- Sits on a small motor's shaft and drives a toy rotor's gear.
- Datum: the motor's front face, z 0. The shaft is smooth, 1.0 across, and ends at z 5.
- A fixed plastic floor reaches z 1.1. It lifts off over the pinion through a 4.8 mm hole.
- The nylon gear has 30 teeth, module 0.3, 20°, profile shift -0.35, thinned by 0.08. Its teeth lie from z 2.1 to 4.1 and float by 0.1 each way. The axes are 6.15 apart.
- Up to 33,000 rpm, and at most 1.5 mN·m from the motor at its current limit.
- Fitted with a hand press, without glue. 800,000 a year.

The axes leave 6.15 / 0.15 - 30 = 11 teeth. So few would be undercut at 20°, so the profile is shifted by +0.35, which all but avoids it and matches the gear. The tips are then 4.1 mm across and pass the 4.8 mm hole.

Moulded acetal slides well on nylon and barely swells. A tooth carries at most 1.5 / 1.65 = 0.9 N. The face is 3 mm long and stands from z 1.7 to 4.7, so it covers the gear's teeth wherever the gear floats and stays clear of the floor.

A plain round press bore would need a tolerance that moulding can't hold at 1 mm. Here three flats stand in a 0.97 mm bore, 0.1 tight on the diameter. The shaft crushes them, and they grip without splitting the pinion. A short cone at the lower end guides the shaft in.

The model, in FreeCAD:

```python
"""Pinion. Its lower end lies on z = 0 here, which is z 1.7 from the motor's front face."""

import math
import FreeCAD as App
import Part
from FreeCAD import Vector

GRIP, CRUSH = 0.03, 0.1  # the press seat is so much tighter than the shaft all round, and at its three flats, on the diameter
MODULE, PRESSURE_ANGLE, SHIFT = 0.3, 20, 0.35
PINION_THINNING = 0.03
DEDENDUM = 1.55  # in modules; the roots are round, and leave the nylon wheel room to swell
PINION_TEETH = 11
PINION_FACE = 3
MOTOR_SHAFT = 1


def polar(r, a, z):
    return Vector(r * math.cos(a), r * math.sin(a), z)


def press_seat(d, z0, z1):
    """A bore for a smooth pin of diameter d, which crushes its three flats."""
    r, flat = (d - GRIP) / 2, (d - CRUSH) / 2
    step = 2 * math.pi / 3
    half = step / 2 - math.acos(flat / r)
    edges = []
    for a in (i * step for i in range(3)):
        end = polar(r, a + half, z0)
        edges.append(Part.Arc(polar(r, a - half, z0), polar(r, a, z0), end).toShape())
        edges.append(Part.LineSegment(end, polar(r, a + step - half, z0)).toShape())
    return Part.Face(Part.Wire(edges)).extrude(Vector(0, 0, z1 - z0))


def gear_outline(teeth, shift, thinning, z):
    """Involute teeth, the first one on +x."""
    pressure, pitch = math.radians(PRESSURE_ANGLE), MODULE * teeth / 2
    base, tip, root = pitch * math.cos(pressure), pitch + MODULE * (1 + shift), pitch - MODULE * (DEDENDUM - shift)
    involute = lambda a: math.tan(a) - a
    thickness = MODULE * (math.pi / 2 + 2 * shift * math.tan(pressure)) - thinning
    half = lambda r: thickness / (2 * pitch) + involute(pressure) - involute(math.acos(base / r))
    step, radii = 2 * math.pi / teeth, (base, (base + tip) / 2, tip)
    edges = []
    for a in (i * step for i in range(teeth)):
        rising = [polar(r, a - half(r), z) for r in radii]
        falling = [polar(r, a + half(r), z) for r in reversed(radii)]
        edges.append(Part.Arc(*rising).toShape())
        edges.append(Part.LineSegment(rising[-1], falling[0]).toShape())
        edges.append(Part.Arc(*falling).toShape())
        edges.append(Part.Arc(falling[-1], polar(root, a + step / 2, z), polar(base, a + step - half(base), z)).toShape())
    return Part.Face(Part.Wire(edges))


pinion = gear_outline(PINION_TEETH, SHIFT, PINION_THINNING, 0).extrude(Vector(0, 0, PINION_FACE))
lead_in = Part.makeCone(MOTOR_SHAFT / 2 + 0.15, MOTOR_SHAFT / 2 - CRUSH, 0.5)
pinion = pinion.cut(lead_in).cut(press_seat(MOTOR_SHAFT, 0, PINION_FACE))

result = pinion
Part.show(result)
```
